Two shafts cross a rice machine from wall to wall: one turns lifting cams, the other turns pinions. One part should serve both places. All positions are measured from the shaft's middle, in mm.

- Hubs with a 14 bore, each driven by a 4 mm cross pin, at ±32 and ±93. They slide on from the ends.
- A pair of 6001 bearings (bore 12) at each side, from 125 to 141, with a retaining ring DIN 471 outside
- Rubber V-rings for a 14 shaft, just inside the bearings
- Gear or crank at either end: bore 10, key 3 × 3 × 18, hubs within 145 to 167
- Peak torque 7.5 N·m, entering at one end; tooth force 355 N at 162
- Two cams, centred at ±23, press down on one of the shafts with about 290 N each if the lift jams
- Splashes of vinegar and salt water between the walls
- 2,000 a year

Serving both places means a symmetrical shaft: pin holes at all four hub positions and a key seat at both ends, used or not.

It is turned from 303 stainless, which resists the splashes and cuts freely. The diameter falls from 14 mm in the middle to 12 at the bearings and 10 at the ends, so every hub and bearing slides on from outside and the bearings stop against a shoulder. The middle and the seats are ground, the seats to 12.01 mm for a tight inner ring.

The overhung gear loads the step down to 10 mm: 355 N × 17 mm = 6.0 N·m, or 61 MPa in bending. Torsion there adds 38 MPa. Both are modest for 303.

The cams' pin holes are the weak spot. In a jam, 290 N × 101 mm over the 139 mm³ left beside a hole gives 210 MPa, near 303's yield. This is to be tested.

The model, in OpenSCAD:

```openscad
// Cross shaft. Carries the cams or the pinions, each placed and driven by a cross pin.

$fn = 96;

BAY = 129;  // half the width between the walls
SIDES = [-1, 1];

PLATE_T = 3;
WALL_X = BAY + PLATE_T;
GEAR_OUT = 13;
GEAR_FACE = 10;
GEAR_LENGTH = 22;
SET_AT = 16;
KEY = 3;
KEY_LENGTH = 18;
KEY_OUT = GEAR_OUT + 2;
KEY_FLOOR = 3.2;
CROSS_D = 14;
CROSS_SHOULDER = WALL_X - 7.1;
SEAT_D = 12.01;
RACK_X = 104;
CAM_X = 19;
CAM_SET = 13;
HUB_PINS = [CAM_X + CAM_SET, RACK_X + GEAR_FACE / 2 - SET_AT];  // places of the cross pins along the shaft, which lies on z with its middle at 0

// Revolves [diameter, from, to] steps about z, with both ends chamfered.
module turned(steps, edge = 0.5) {
    rim = [for (s = steps, z = [s[1], s[2]]) [s[0] / 2, z]];
    low = rim[0];
    high = rim[len(rim) - 1];
    rotate_extrude()
        polygon(concat(
            [[0, low[1]], [low[0] - edge, low[1]], [low[0], low[1] + edge]],
            [for (i = [1 : len(rim) - 2]) rim[i]],
            [[high[0], high[1] - edge], [high[0] - edge, high[1]], [0, high[1]]]
        ));
}

module key_seat(start) {
    hull()
        for (z = [start + KEY / 2, start + KEY_LENGTH - KEY / 2])
            translate([KEY_FLOOR, 0, z])
                rotate([0, 90, 0])
                    cylinder(d = KEY - 0.02, h = 6 - KEY_FLOOR);  // 3 P9
}

groove = WALL_X + 9;
step = WALL_X + GEAR_OUT;
end = WALL_X + GEAR_OUT + GEAR_LENGTH;
right = [
    [SEAT_D, CROSS_SHOULDER, groove],
    [11.5, groove, groove + 1.1],
    [11.95, groove + 1.1, step],
    [9.98, step, end]
];
left = [for (i = [len(right) - 1 : -1 : 0]) [right[i][0], -right[i][2], -right[i][1]]];

difference() {
    turned(concat(left, [[CROSS_D - 0.04, -CROSS_SHOULDER, CROSS_SHOULDER]], right));

    for (start = [WALL_X + KEY_OUT, -WALL_X - KEY_OUT - KEY_LENGTH])
        key_seat(start);

    for (s = SIDES, x = HUB_PINS)
        translate([0, 0, s * x])
            rotate([0, 90, 0])
                cylinder(d = 4, h = 16, center = true);
}
```
